On each side of our stair-climbing robot a lower suspension link swings on a fixed 10 mm axle, some way outside the frame. Something has to keep the link at its distance.

Measured from the robot's middle along the axle, the frame plate's outer face is at 108.0 mm. The inner face of the link's bush flange, 18 mm across, is at 164.75. The link must stay free to swing. In between, the axle passes through a 15 mm hole in the body's side panel, which the part must not touch.

A sideways push of 39 N at the tyre, 218.5 mm below the upper pivot, is held by this lower pivot 56 mm below it. That puts about 150 N of end thrust on the part. Expect dust and the odd drip. Quantity: twenty a year.

This is a plain tube in compression, turned from 6061 bar and drilled from both ends.

The length is 56.65 mm, which leaves 0.1 mm in the 56.75 mm gap so the link still swings. The outside is 14 mm: that clears the panel's 15 mm hole by 0.5 mm all round and lies wholly on the 18 mm bush flange.

The bore is 10.2 mm, so it slides along the axle without a fitted bore over this length. The ring left has 72 mm² of section, and 150 N on it is about 2 MPa. Strength decides nothing here; the hole and the flange do.

CAD program (CadQuery, mm):

```python
"""Spacer. z runs outward along the axle; z = 0 is the frame plate's outer face, 108.0 from the robot's middle."""

import cadquery as cq

LEG_Y = 173
LEAD_IN = 0.4
FRAME_Y = 105
FRAME_T = 3
TUBE = 20
TUBE_WALL = 1.5
BUSH_FLANGE, END_PLAY, TUBE_PLAY = 1, 0.2, 0.5
LINK_T = TUBE - 2 * TUBE_WALL - 2 * BUSH_FLANGE - TUBE_PLAY
LINK_HALF = LINK_T / 2 + BUSH_FLANGE + END_PLAY / 2
SPACER_D, SPACER_BORE = 14, 10.2
SPACER_L = LEG_Y - LINK_HALF - FRAME_Y - FRAME_T

SPACER = (SPACER_D, SPACER_BORE, SPACER_L)


def spacer(outside, bore_d, length):
    return (
        cq.Workplane("XY")
        .circle(outside / 2)
        .extrude(length)
        .edges("%CIRCLE")
        .chamfer(LEAD_IN)
        .faces(">Z")
        .workplane()
        .hole(bore_d)
    )


result = spacer(*SPACER)
```
